This part tops the welded box round a robot's base pinion and carries the plate with the drive. Positions are from the robot's turning axis, with x toward the drive.

- The box is 200 mm wide outside with 8 mm walls and ends at x = 422, where its two corners are bent to 10 mm inside. Toward the axis it meets a round guard of 490 mm diameter.
- The pinion, 164 mm across, stands at x = 308 and meshes with a gear ring on the axis.
- For service the drive moves 16 mm outward, then straight up with its pinion.
- The drive plate is held by M12 × 25 screws through 12 mm, at x = 258 and 398, y = ±82, and located by 8 mm dowels at x = 402, y = ±58.
- Gear force up to 9.3 kN. The centre distance must be exact.
- 60 a year.

The pinion has to leave through this part, so the opening sets its shape. I cut a slot 168 mm wide, 2 mm clear of the teeth all round, and lengthen it by 16 mm for the outward move. It breaks through the concave edge at the guard, where the gears mesh, and leaves a horseshoe.

The outline follows the box: 200 mm wide, ending at x = 422. At the far end 14 mm of metal remains, and 16 mm along the sides.

It is laser-cut from 20 mm S235 and welded on. Welding pulls it out of flat, so it is faced afterwards to 17 mm. That still holds the 13 mm of M12 thread. The dowel holes are reamed in the clamping in which the gear ring's seat is cut, so the centre distance does not depend on the weld.

The part in CadQuery (millimetres):

```python
"""Motor rim."""

import cadquery as cq

GUARD_D = 490
BASE_MODULE, RING_TEETH, BASE_PINION_TEETH = 4, 115, 39
DRIVE_X = BASE_MODULE * (RING_TEETH + BASE_PINION_TEETH) / 2
BOX_W = 200
BOX_T = 8
BOX_BEND = 10
BOX_END, DRIVE_OUT = 422, 16  # the drive slides so far out from under the flange that turns above the gear ring, and is then lifted off
RIM_T = 17
RIM_OPENING = 168
MOTOR_PLATE_BOLTS = [(DRIVE_X + x, y) for x in (-50, 90) for y in (-82, 82)]
MOTOR_DOWELS = [(402, -58), (402, 58)]
MOTOR_DOWEL_D = 8


rim = (
    cq.Workplane("XY")
    .box(BOX_END, BOX_W, RIM_T, centered=(False, True, False))
    .edges("|Z")
    .fillet(BOX_BEND + BOX_T)
    .faces(">Z")
    .workplane(origin=(0, 0, 0))
    .circle(GUARD_D / 2)
    .cutThruAll()
    .pushPoints([(DRIVE_X + DRIVE_OUT / 2, 0)])
    .slot2D(DRIVE_OUT + RIM_OPENING, RIM_OPENING)
    .cutThruAll()
    .pushPoints(MOTOR_PLATE_BOLTS)
    .hole(12)
    .pushPoints(MOTOR_DOWELS)
    .hole(MOTOR_DOWEL_D)
)

result = rim
```
